Design the cover for the rear half of a pool robot. Datum: x rearward from the front axle, y from the centre plane, z up from the ground.

- Chassis: 4.2 mm screws come up at (109, ±157, 133.5) and (232, ±160, 159).
- Front cover: its bosses stand on (50, ±134, 226) and pull up with 40 N in all.
- Lower edge (x, z): (34, 144), (139, 124), (370, 186).
- Upper edge: (30, 165), (124, 186), (137, 194), (146, 211), (370, 269).
- Outside: our styling surface, about 180 mm half width, stern at x 348.
- Lid: 4.6 mm wide lugs on 3 x 12 mm coiled spring pins, 3.2 mm when free, at x 327, z 258.4, y ±92.5. It must stop at 100°; each lug has a leg reaching 36.5 mm from the pin.
- From above, a basket (x 129 to 279, y ±120) and a duct (x 131 to 177, y ±139) must pass.

Sun and chlorinated water. 40,000 a year.

The shell has to span a large opening, hold the lid and keep its looks in the sun. I choose injection-moulded ASA, with a 3 mm skin on the styling surface.

A deck, 2.9 mm thick measured upright, stiffens the upper edge. In the steep step at x 137 to 146 this leaves a wall of only 1.4 mm, and the 3 mm skin beside it has to carry the edge there. Its opening is ±149 mm wide from x 64 to 178, where the duct lifts out, and ±130 mm beside the rest of the basket.

Columns 8.4 mm across at their ends run down to the four chassis seats, with pilot holes 15 mm deep. Two hollow towers rise to the front cover's bosses. Their 8.6 mm bores admit a screw head and driver from below, and a 3 mm floor takes the clamp.

At each hinge, two ribs straddle the lid's lug. The pin slides in along an open groove of 1.7 mm radius in the skin's upper edge, passes the outer rib and stops in a blind 3 mm hole in the inner rib, so it cannot wander inward. Its spring grips the 3 mm holes and keeps it from wandering out. A bar between the ribs meets the lug's leg at 100°, which puts the stop inside the shell. Two pins in the mould form the hinge holes.

The part in CadQuery (millimetres):

```python
"""Rear shell."""

import math
import cadquery as cq

HULL = [(-60, 112, 268, 2.2), (-25, 140, 283, 2.3), (10, 161, 291, 2.5), (50, 173, 283, 3.4), (100, 178, 284, 4.8), (170, 180, 286, 5.4), (250, 179, 282, 6.4), (325, 176, 273, 7.4), (390, 172, 261, 7.4)]
HULL_BASE, HULL_LEAN = 80, 0.026
NOSE = [(70, -49), (100, -46), (130, -39), (160, -28), (190, -12), (220, 7), (250, 27), (280, 52), (310, 82)]  # z and x on the centre line
NOSE_SAG, NOSE_HALF = 24, 192
STERN = {180: [(348, 0), (347.5, 60), (346, 105), (342, 133), (331, 154), (312, 168), (283, 176), (225, 192)], 260: [(327, 0), (327, 60), (326.5, 105), (324, 132), (318, 152), (305, 166), (282, 174), (224, 190)]}
SKIN = 3
SHELL_FOOT = [(34, 144), (139, 124), (370, 186)]
SHELL_TIP = [(32, 153), (27, 161), (30, 165)]
SHELL_TOP = [(30, 165), (124, 186), (137, 194), (146, 211), (370, 269)]
HINGE, HINGE_Y, KNUCKLE_D, PIN_WAY, LID_OPEN = (327, 258.4), 92.5, 6.4, 3.4, 100
STAY, STAY_SLOT, CLEVIS = ((30, 265), (36.5, 266.2)), 2.6, 6.1  # reach and angle of the stay's stop face; half widths of its slot and clevis
PIN_FLOOR = HINGE_Y - CLEVIS + 1  # the hinge pin stops in the inner ear
SHELL_SCREWS = [(109, 157, 133.5), (232, 160, 159)]
TOWER_SCREW = (50, 134, 226)
BIG = (4.2, 3.3, 8.4)


def polar(radius, angle, about=(0, 0)):
    return about[0] + radius * math.cos(math.radians(angle)), about[1] + radius * math.sin(math.radians(angle))


def beside(line, by):
    """The polyline that runs at a distance to the left of another."""
    ways = [(cq.Vector(*b) - cq.Vector(*a)).normalized() for a, b in zip(line, line[1:])]
    points = []
    for p, a, b in zip(line, [ways[0], *ways], [*ways, ways[-1]]):
        step = by / (1 + a.dot(b))
        points.append((p[0] - (a.y + b.y) * step, p[1] + (a.x + b.x) * step))
    return points


def height(line, x):
    (x0, z0), (x1, z1) = next(pair for pair in zip(line, line[1:]) if min(pair)[0] <= x <= max(pair)[0])
    return z0 + (z1 - z0) * (x - x0) / (x1 - x0)


def across(points, y0=-250, y1=250):
    """A polygon in x and z, drawn straight across the robot."""
    return cq.Workplane("XZ", origin=(0, y1, 0)).polyline(points).close().extrude(y1 - y0)


def hinge_rod(d, y0=-250, y1=250):
    """A round bar on the hinge's axis."""
    return cq.Workplane("XZ", origin=(0, y1, 0)).moveTo(*HINGE).circle(d / 2).extrude(y1 - y0)


def paired(body):
    """The body and its twin on the other side."""
    return body.union(body.mirror("XZ"))


def post(d, at, z0, z1, draft=1.0):
    """A round post of diameter d at z1 that thickens toward its root at z0."""
    length = abs(z1 - z0)
    root = d / 2 + length * math.tan(math.radians(draft))
    return cq.Workplane(obj=cq.Solid.makeCone(root, d / 2, length, cq.Vector(*at, z0), cq.Vector(0, 0, z1 - z0)))


def outside(body):
    return cq.Workplane("XY").box(2000, 2000, 2000).cut(body)


def common(first, *others):
    for other in others:
        first = first.cut(outside(other))
    return first


def hull_row(x):
    """Half width, height and fullness at x, on smooth curves through the rows."""
    k = min(max(sum(row[0] <= x for row in HULL) - 1, 0), len(HULL) - 2)
    before, a, b, after = HULL[max(k - 1, 0)], HULL[k], HULL[k + 1], HULL[min(k + 2, len(HULL) - 1)]
    step = b[0] - a[0]
    t = (x - a[0]) / step
    return [(1 + 2 * t) * (1 - t) ** 2 * a[i] + t * t * (3 - 2 * t) * b[i] + step * t * (1 - t) * ((1 - t) * (b[i] - before[i]) / (b[0] - before[0]) - t * (after[i] - a[i]) / (after[0] - a[0])) for i in (1, 2, 3)]


def spline(points):
    return cq.Edge.makeSpline(points, parameters=list(range(len(points))))


def hull_section(x, depth):
    (half, top, n), ahead = hull_row(x), hull_row(x + 1)
    half, rise = half - depth * math.hypot(1, ahead[0] - half), top - HULL_BASE - depth * math.hypot(1, ahead[1] - top)
    points = []
    for angle in (0, 9, 17, 25, 32, 38, 44, 50, 57, 65, 73, 81):
        c, s = polar(1, angle)
        reach = (c**n + s**n) ** (-1 / n)
        points.append(((half - HULL_LEAN * rise * s * reach) * c * reach, HULL_BASE + rise * s * reach))
    points = [cq.Vector(x, y, z) for y, z in (*points, (0, HULL_BASE + rise), *[(-y, z) for y, z in points[::-1]])]
    return cq.Wire.assembleEdges([spline(points), cq.Edge.makeLine(points[-1], points[0])])


def hull(depth):
    first, last = HULL[0][0], HULL[-1][0]
    return cq.Workplane(obj=cq.Solid.makeLoft([hull_section(first + (last - first) * k / 14, depth) for k in range(15)]))


def ends(depth):
    sections, (low, high) = [], STERN
    for k, (z, x) in enumerate(NOSE):
        below, above = NOSE[max(k - 1, 0)], NOSE[min(k + 1, len(NOSE) - 1)]
        x += depth * math.hypot(1, (above[1] - below[1]) / (above[0] - below[0]))
        half = [(a[0] + (b[0] - a[0]) * (z - low) / (high - low), a[1] + (b[1] - a[1]) * (z - low) / (high - low)) for a, b in zip(STERN[low], STERN[high])]
        stern = [cq.Vector(*p, z) for p in beside([(u, -v) for u, v in half[:0:-1]] + half, depth)]
        left, right = cq.Vector(x + NOSE_SAG, -NOSE_HALF, z), cq.Vector(x + NOSE_SAG, NOSE_HALF, z)
        nose = spline([right, cq.Vector(x, 0, z), left])
        sections.append(cq.Wire.assembleEdges([nose, cq.Edge.makeLine(left, stern[0]), spline(stern), cq.Edge.makeLine(stern[-1], right)]))
    return cq.Workplane(obj=cq.Solid.makeLoft(sections))


def skin(depth):
    return common(hull(depth), ends(depth))


def hinge_slot(half, low, high, draft=0.6):
    """A slice at the hinge, so wide at the first height and narrowing toward the second."""
    tip = half - abs(high - low) * math.tan(math.radians(draft))
    return (
        cq.Workplane("YZ", origin=(HINGE[0] - 45, 0, 0))
        .polyline([(HINGE_Y - half, low), (HINGE_Y + half, low), (HINGE_Y + tip, high), (HINGE_Y - tip, high)])
        .close()
        .extrude(60)
    )


def stay_room(low):
    return hinge_slot(STAY_SLOT + 0.75 - (low - 200) * math.tan(math.radians(0.6)), low, 272)


def stop_bar():
    """What the stay's tip meets when the lid is open."""
    face = [polar(reach, angle - LID_OPEN, HINGE) for reach, angle in STAY]
    return face + beside(face, -2.8)[::-1]


def clevis():
    """Two ribs in the stern that carry the hinge pin and the stop bar."""
    x, z = HINGE
    bar = stop_bar()
    # from the hinge over the stop bar
    ribs = common(across([HINGE, bar[3], bar[2], bar[1], (x + 9, z - 45), (x + 9, z)], 80, 105), ends(SKIN / 2))
    knuckle = hinge_rod(KNUCKLE_D, 80, 105).union(
        across([(x - 2, z), (x + 1.5, z - 13), (x + KNUCKLE_D / 2 + 0.15, z - 13), (x + KNUCKLE_D / 2 - 0.02, z)], 80, 105)
    )
    return common(ribs.union(knuckle), hinge_slot(CLEVIS, 272, 200)).cut(stay_room(201).cut(across(bar)))


zone = across(SHELL_FOOT + SHELL_TOP[::-1] + SHELL_TIP[1::-1])
part = common(skin(0), zone).cut(skin(SKIN))

x, y, seat = TOWER_SCREW
deck = across(SHELL_TOP + [(u, z - 2.9) for u, z in SHELL_TOP[::-1]])  # round the opening for basket and manifold
opening = [(20, y - 10), (x + 11, y - 10), (x + 14, 149), (178, 149), (184, 130), (316, 130), (316, HINGE_Y + 4.5), (380, HINGE_Y + 4.5)]
window = cq.Workplane("XY", origin=(0, 0, 150)).polyline(opening + [(u, -v) for u, v in opening[::-1]]).close().extrude(130)
part = part.union(common(deck, skin(SKIN / 2), zone).cut(window))

# towers for the front shell
tower = post(12, (x, y), 160, seat).cut(across([(u, z - 1) for u, z in SHELL_TOP[:2]] + [(124, 140), (30, 140)]))
part = part.union(paired(tower))
part = part.cut(paired(post(8.6, (x, y), 160, seat - 3, 0.7)))
part = part.cut(paired(cq.Workplane("XY", origin=(x, y, seat - 5)).circle((BIG[0] + 0.3) / 2).extrude(6)))

# columns down to the chassis
under_deck = across([(u, z - 1) for u, z in SHELL_TOP] + [(370, 100), (30, 100)])
for x, y, seat in SHELL_SCREWS:
    top = height(SHELL_TOP, x) + 3
    part = part.union(paired(common(post(BIG[2], (x, y), top, seat), under_deck)))
    part = part.cut(paired(post(4.4, (x, y), top, seat + 18, 0.6)))
    # deep holes on tapered pins; the diameter holds half way down
    pilot = cq.Workplane("XY", origin=(x, y, seat)).circle((BIG[1] + 15 * 0.012) / 2).extrude(15, taper=0.7)
    part = part.cut(paired(pilot))

# lid hinge
part = part.cut(paired(stay_room(HINGE[1] - STAY[0][0]))).cut(hinge_rod(PIN_WAY))
part = part.union(paired(clevis()))
part = part.cut(paired(hinge_rod(3, PIN_FLOOR, 250)))

# blunts the rearmost edge, where the mould's gate enters
part = part.cut(cq.Workplane("XY", origin=(347.4, 0, 0)).box(5, 300, 300, centered=(False, True, False)))

result = part
```
